Behind the nose window of a robot vacuum sits an infrared board with its parts on the underside. We need the piece that keeps stray light apart there; 60,000 a year.

Datum: on the board's underside, midway across and 6 mm from its rear edge, x forward, y left, z up, in mm. The board's front edge is at x 8. Emitters sit at y ±14 and detectors at y ±23, all looking forward along z -2. Two receivers for the dock's beacon sit at y ±3.8, and each must see only its own side.

The window is a curved pane on a moving bumper. At full bump its back comes in to a radius of 151.2 about a vertical axis at x -135. The pane mirrors some of the emitters' light back inward. Between board and pane stands the shell's wall; the piece reaches through an opening in it, 56 mm wide at its foot and 55 mm at the board's height.

Screws of 2.2 mm pass down through the board at y ±30.5 into posts whose tops are at z -1.5.

Ordinary black plastic can let infrared through, so I use ABS filled with carbon black, injection moulded.

Every emitter and detector gets its own cell, 4.6 mm wide with 1.2 mm walls, open toward the board. A 3.6 mm tunnel leads forward from each cell. The tunnels run to a radius of 150.5 mm, as close to the pane as the bumper allows with 0.7 mm left, so that little mirrored light can enter a detector. They widen slightly outward to release the mould's pins.

The two receivers share a deeper block in the middle. A wall 1.2 mm thick parts them and widens to 12.2 mm at the front, so that, seen from above, each receiver looks only to its own side. A usual lens, 4 mm wide, reaches out to y 5.8. Behind an opening that started at y 3.3 it would still catch light that slants across the centre line by 9 to 18°, depending on how far forward it sits. So the opening starts at y 6.1, which leaves 0.3 mm for the play of board and hood on their screws. Within 1 to 3° of dead ahead neither receiver sees the beacon, so the steering must take the middle from where one side's signal ends and the other's begins.

A 1.5 mm plate joins the cells, and its ears fill the gap between posts and board. The board's own screws hold the hood, so it needs none itself.

The model, in build123d:

```python
"""Nose sensor hood."""

import math
from collections import namedtuple
from build123d import *

SIDES = (1, -1)  # left, right
DRAFT = 1  # degrees
SEPTUM = 1.2  # black wall between two infrared parts
EYE_R = 135
EYE_EAR = 1.5
Eye = namedtuple("Eye", "emitter detector screw notch")  # y of the left pair and of its screw; width of the opening in the shell
NOSE_EYE = Eye(14, 23, 30.5, 56)
TUNNEL_D, TUNNEL_R, DOCK_Y = 3.6, 150.5, 3.8  # bore and mouth of a hood's tunnels; the two dock receivers
DOCK_LENS, DOCK_PLAY = 4, 0.3  # width of a receiver's lens; play between board and hood
Screw = namedtuple("Screw", "d head high pilot clear")
SMALL = Screw(2.2, 4.2, 1.8, 1.75, 2.4)
CUT, KEEP = Mode.SUBTRACT, Mode.INTERSECT


def slope(degrees):
    return math.tan(math.radians(degrees))


def both(points):
    """The points on the left, and their mirror images on the right."""
    return [(x, side * y) for side in SIDES for x, y in points]


def oblong(x0, x1, y0, y1, r=0):
    with BuildSketch() as s:
        with Locations(((x0 + x1) / 2, (y0 + y1) / 2)):
            RectangleRounded(abs(x1 - x0), abs(y1 - y0), r) if r else Rectangle(abs(x1 - x0), abs(y1 - y0))
    return s.sketch


def track(a, b, wide):
    """A round-ended strip between two centres."""
    with BuildSketch() as s:
        with Locations(((a[0] + b[0]) / 2, (a[1] + b[1]) / 2)):
            SlotCenterToCenter(math.dist(a, b), wide, rotation=math.degrees(math.atan2(b[1] - a[1], b[0] - a[0])))
    return s.sketch


def figure(points):
    """A polygon; a third number rounds that corner."""
    with BuildSketch() as s:
        clockwise = sum(a[0] * b[1] - a[1] * b[0] for a, b in zip(points, [*points[1:], points[0]])) < 0
        Polygon(*[p[:2] for p in (points[::-1] if clockwise else points)], align=None)
        for x, y, r in (p for p in points if len(p) == 3):
            fillet(s.vertices().sort_by_distance((x, y, 0))[0], r)
    return s.sketch


def drafted(outline, z0, z1, draft=DRAFT):
    """The outline at z0, extruded to z1 and narrowing on its way."""
    with BuildPart() as p:
        extrude(outline, abs(z1 - z0), taper=draft)
        if z1 < z0:
            mirror(about=Plane.XY, mode=Mode.REPLACE)
    return p.part.moved(Location((0, 0, z0)))


def turned(profile):
    """An (r, z) profile revolved about z, its seam to the rear left."""
    with BuildPart() as p:
        revolve(Plane.XZ.rotated((0, 0, 137)) * figure(profile), Axis.Z)
    return p.part


def along_x(outline, x0, x1, draft=0):
    """A (y, z) outline extruded from x0 to x1."""
    return drafted(outline, x0, x1, draft).moved(Plane.YZ.location)


def along_y(outline, y0, y1, draft=0):
    """An (x, z) outline extruded from y0 to y1."""
    return drafted(outline, -y0, -y1, draft).moved(Plane.XZ.location)


def pad(outline, z0, z1, draft=DRAFT):
    add(drafted(outline, z0, z1, draft))


def pocket(outline, z0, z1, draft=DRAFT):
    add(drafted(outline, z0, z1, draft), mode=CUT)


def bore(d, z0, z1, draft=0, lead=0):
    """A hole from its mouth at z0 to z1, with a lead-in chamfer."""
    way = math.copysign(1, z1 - z0)
    mouth = [(d / 2 + lead, z0), (d / 2, z0 + way * lead)] if lead else [(d / 2, z0)]
    add(turned([(0, z0), *mouth, (d / 2 - abs(z1 - z0) * slope(draft), z1), (0, z1)]), mode=CUT)


def cross_rod(d, at, axis, a, b, draft=0):
    """A cylinder along "x" or "y", from a to b; at gives the other two coordinates."""
    with BuildSketch() as s:
        with Locations(at):
            Circle(d / 2)
    return (along_x if axis == "x" else along_y)(s.sketch, a, b, draft)


def tunnels(eye, end):
    """From the board's front edge outward, on the axis of each emitter and detector."""
    return [cross_rod(TUNNEL_D, (side * y, -2), "x", EYE_BOARD[1], end, -0.6) for side in SIDES for y in eye[:2]]


def dock_openings(end):
    """The septum widens in front to beyond the lenses, so that each receiver sees its own side only."""
    return [along_x(oblong(side * (DOCK_Y + DOCK_LENS / 2 + DOCK_PLAY), side * (NOSE_EYE.emitter - 4.5), -7, 0.3), TUNNEL_R - EYE_R - 2.5, end, -0.6) for side in SIDES]


EYE_BOARD = (-6, 8)
eye = NOSE_EYE
dock = True

rear, edge, front = -1.2, EYE_BOARD[1] + 0.2, TUNNEL_R - EYE_R
cells = both([(0, y) for y in eye[:2]])
with BuildPart() as hood:
    pad(oblong(rear, edge, -eye.screw, eye.screw), 0, -EYE_EAR, 0)
    with Locations(*both([(0, eye.screw)])):
        pad(track((0, 0), (edge - 3, 0), 6), 0, -EYE_EAR, 0)
    with Locations(*cells):
        pad(oblong(rear, front + 1, -3.5, 3.5), 0, -5.4)
        pad(oblong(edge, front + 1, -3.5, 3.5), 0, 1.2, 0)
    if dock:
        pad(oblong(rear, front + 1, -eye.emitter + 2, eye.emitter - 2), 0, -8.8)
    with Locations((-EYE_R, 0)):
        add(turned([(0, -10), (TUNNEL_R - 0.17, -10), (TUNNEL_R, 0), (TUNNEL_R - 0.05, 2), (0, 2)]), mode=KEEP)
    with Locations(*cells):
        pocket(oblong(rear + 1.1, edge, -2.3, 2.3), 0, -4.2)
    add(tunnels(eye, front + 1), mode=CUT)
    if dock:
        for side in SIDES:
            pocket(oblong(rear + 1.1, front - 2, side * SEPTUM / 2, side * (eye.emitter - 4)), 0, -7.5)
        add(dock_openings(front + 1), mode=CUT)
    with Locations(*both([(0, eye.screw)])):
        bore(SMALL.clear, 0, -EYE_EAR)

result = hood.part
```
